We need the last link of a mechanical thumb that works in seawater, 30 a year. It hinges on a 3 mm pin between cheeks 16 mm apart, whose ends are rounded to a radius of 8.5 mm about the pin, on a link 24 mm wide, and bends from 0 to about 80°. A coupler 2 mm thick, 1.8 mm right of the middle, moves it through a 2.5 mm pin that lies 4.1 mm in front of the hinge axis and 3.2 mm beyond it. A soft rubber cap, glued on, forms the thumb's end, from 10 to 37 mm beyond the axis; it is 24 mm wide at its mouth, reaches 9.5 mm in front of the axis and 11 mm behind, and needs walls of at least 2.5 mm. The cap presses on objects with 20 N, about 24 mm from the axis.

The load gives 20 N × 24 mm = 0.48 N m at the hinge. The coupler's pin stands 5.2 mm from the axis, but with the thumb straight the coupler's line passes only 2.8 mm from it. The pin then sees 0.48 N m / 2.8 mm = 171 N, and its seat is reamed right through the tongue to bear on both sides of the coupler. Half of that on the narrower side, 4 mm wide, is about 9 MPa, which PA12 bears.

PA12, printed from powder, needs no tool for 30 a year and takes a tongue, a slot and a tapered peg in one piece. The tongue is 14.2 mm wide, 0.9 mm a side less than the gap, with seats for two bushes. A 2.6 mm slot clears the coupler. The shoulders beside the tongue are cut to the sweep of the cheeks.

Beyond the joint the body swells to the cap's mouth, so that nylon and rubber meet flush at 10 mm. From there a peg carries the cap. It tapers from 19 to 15 mm in width and ends 4.5 mm short of the tip, with its end rounded by 2.5 mm, which leaves the rubber its wall all round.

The part in CadQuery (millimetres):

```python
"""Thumb end link."""

from math import acos, atan2, cos, degrees, dist, radians, sin
import cadquery as cq

HALF_W = 12
END_R = 8.5
CHEEK, SIDE_GAP, SWING_GAP = 4, 0.9, 0.4
BUSH_D = 4.5
COUPLER_X = 1.8
COUPLER_SLOT = 2.6
COUPLER_SEAT = 2.45
FORK = HALF_W - CHEEK
THUMB = dict(
    links=(28, 28, 37),
    middle=60,
    cranks=((6.7, 60), (5.2, 52)),
)
TIP_ROW = (0, 24, -8.5, 11, 3)
THUMB_TIP_FROM = 10
THUMB_ROW = (THUMB_TIP_FROM, 24, -9.5, 11, 6.5)
THUMB_TIP_WALL = 2.5


def oblong(z, w, front, back, radius):
    """A rounded rectangle at height z, centred in x."""
    sketch = (
        cq.Sketch()
        .push([(0, (front + back) / 2)])
        .rect(w, back - front)
        .reset()
        .vertices()
        .fillet(radius)
        .reset()
    )
    return sketch.moved(cq.Location((0, 0, z)))


def turned(point, angle):
    a = radians(angle)
    return point[0] * cos(a) - point[1] * sin(a), point[0] * sin(a) + point[1] * cos(a)


def pin_hole(y, z, d, x0, x1, lead=0.3):
    """A hole along x with a lead-in at both ends."""
    r = d / 2
    return (
        cq.Workplane("XY", origin=(0, y, z))
        .polyline([
            (x0, 0), (x0, r + lead), (x0 + lead, r),
            (x1 - lead, r), (x1, r + lead), (x1, 0),
        ])
        .close()
        .revolve(360, (0, 0), (1, 0))
    )


def swing_room(radius, first, last, gap=0):
    """What a link sweeps from its back shoulder at the first angle to its front face at the last, in y, z."""
    return [(0, 0), turned((45, 0), first), turned((45, 45), first), turned((0, 64), (first + last) / 2), turned((-radius - gap, 45), last), turned((-radius - gap, 0), last)]


def end_angle(digit, middle):
    """The end joint's angle."""
    length, ((r1, a1), (r2, a2)) = digit["links"][1], digit["cranks"]
    first, rest = turned((0, r1), -a1 - middle), turned((0, r2), a2)
    coupler, span = dist(turned((0, r1), -a1), (rest[0], length + rest[1])), dist(first, (0, length))
    angle = degrees(atan2(-first[0], first[1] - length)) % 360 - degrees(acos((span**2 + r2**2 - coupler**2) / (2 * span * r2)))
    return angle - a2


def end_joint(body, digit):
    """The tongue of an end link, and the room for the middle link's cheeks and for the coupler."""
    tongue, end, (r, a) = FORK - SIDE_GAP, end_angle(digit, digit["middle"]) + 2, digit["cranks"][1]
    body = body.union(cq.Workplane("YZ", origin=(-tongue, 0, 0)).circle(END_R - 0.05).extrude(2 * tongue))
    room = [(y, -z) for y, z in swing_room(END_R, 0, end, gap=0.2)]
    for x0, x1 in ((-HALF_W - 1, -tongue), (tongue, HALF_W + 1)):
        side = cq.Workplane("YZ", origin=(x0, 0, 0))
        body = body.cut(side.circle(END_R + SWING_GAP).extrude(x1 - x0))
        body = body.cut(side.polyline(room).close().extrude(x1 - x0))
    slot = (
        cq.Workplane("XY", origin=(COUPLER_X - COUPLER_SLOT / 2, -END_R - 2, -END_R - 1))
        .box(COUPLER_SLOT, 2 * END_R + 2, r + 1.6 + END_R + 1, centered=False)
    )
    return (
        body.cut(slot)
        .cut(pin_hole(0, 0, BUSH_D, -tongue, tongue))
        .cut(pin_hole(*turned((0, r), a), COUPLER_SEAT, -tongue, tongue, 0.2))
    )


def thumb_core():
    """The peg that the rubber tip is slipped over."""
    return (
        cq.Workplane("XY")
        .placeSketch(
            oblong(THUMB_TIP_FROM - 1, 2 * 9.5, -6.5, 8.5, 4.5),
            oblong(THUMB["links"][2] - 4.5, 2 * 7.5, -5.5, 5.5, 4.5),
        )
        .loft(ruled=True)
        .faces(">Z")
        .edges()
        .fillet(THUMB_TIP_WALL)
    )


part = (
    cq.Workplane("XY")
    .placeSketch(oblong(*TIP_ROW), oblong(*THUMB_ROW))
    .loft(ruled=True)
    .union(thumb_core())
)

result = end_joint(part, THUMB)
```
